- The long member of a painting robot's forearm. Datum: its rear end.
- Rear neighbour: a turned cone with a 104.4 mm socket, which takes the first 80 mm.
- Front neighbour: a turned nose with an 87.6 mm spigot, which enters 70 mm. The tube's front end stands 1,062 mm from the datum.
- Two 5 mm spring pins cross each joint, at 71 and 1,027 mm, 240° and 300° round the tube.
- Drive shafts, 48 mm across, spin inside.
- Loads: 250 N at mid-length, 70 N at 1.21 m and 150 N at 1.53 m. Sag shows at the spray gun.
- A closable port is needed for a leak test.
- Solvent mist outside.
- Build rate: 300 a year.

Stiffness for little weight decides this piece, since strength is ample. The moment at the cone's mouth is 250 × 0.45 + 70 × 1.13 + 150 × 1.45 = 410 N m. Over 53,800 mm³ that is under 8 MPa. A 150 N load at the front end bends the tube about 0.25 mm.

Drawn 6061-T6 tube of 104 × 8 mm comes ready with both diameters, so it is only sawn to 1,062 mm and drilled. It leaves 0.4 mm on the diameter at each joint for adhesive, which also takes up any bow of the tube. The joint faces are masked when it is painted.

Four 5 mm holes take the spring pins, which secure the joints and carry static charge across the glue. The pins are slotted and hollow, and their holes run through to the inside, so an open pin would leave a 3 mm way in for solvent mist, and the leak test would fail. Once pressed in, each pin therefore has its bore and slot filled with epoxy, which cures before that test. An M8 × 1 thread at 654 mm serves the leak test and is then plugged.

The part in CadQuery (millimetres):

```python
"""Forearm tube. z runs forward along it, and its rear end, the brief's datum, stands at z = 192."""

import cadquery as cq

FOREARM = 1350
TUBE_D = 104
TUBE_WALL = 8
CONE_END = 272
CONE_LAP = 80
NOSE_LAP = 70
NOSE_END = 96
TUBE_PORT = (8, 846, 70)  # for the leak test: thread, z, angle
LAP_PIN, LAP_PIN_ANGLES = (3, 5, 12), (240, 300)  # ISO 8752: bore, diameter, length; filled with epoxy once pressed in
CONE_PINS = [(LAP_PIN[1], CONE_END - 9, angle) for angle in LAP_PIN_ANGLES]
NOSE_PINS = [(LAP_PIN[1], FOREARM - NOSE_END - NOSE_LAP / 2, angle) for angle in LAP_PIN_ANGLES]

start, end = CONE_END - CONE_LAP, FOREARM - NOSE_END

result = (
    cq.Workplane("XY", origin=(0, 0, start))
    .circle(TUBE_D / 2)
    .circle(TUBE_D / 2 - TUBE_WALL)
    .extrude(end - start)
)

# Each hole runs from the axis outward, through one wall only
for d, z, angle in [TUBE_PORT] + CONE_PINS + NOSE_PINS:
    hole = cq.Workplane("YZ", origin=(0, 0, z)).circle(d / 2).extrude(TUBE_D / 2 + 1)
    result = result.cut(hole.rotate((0, 0, 0), (0, 0, 1), angle))
```
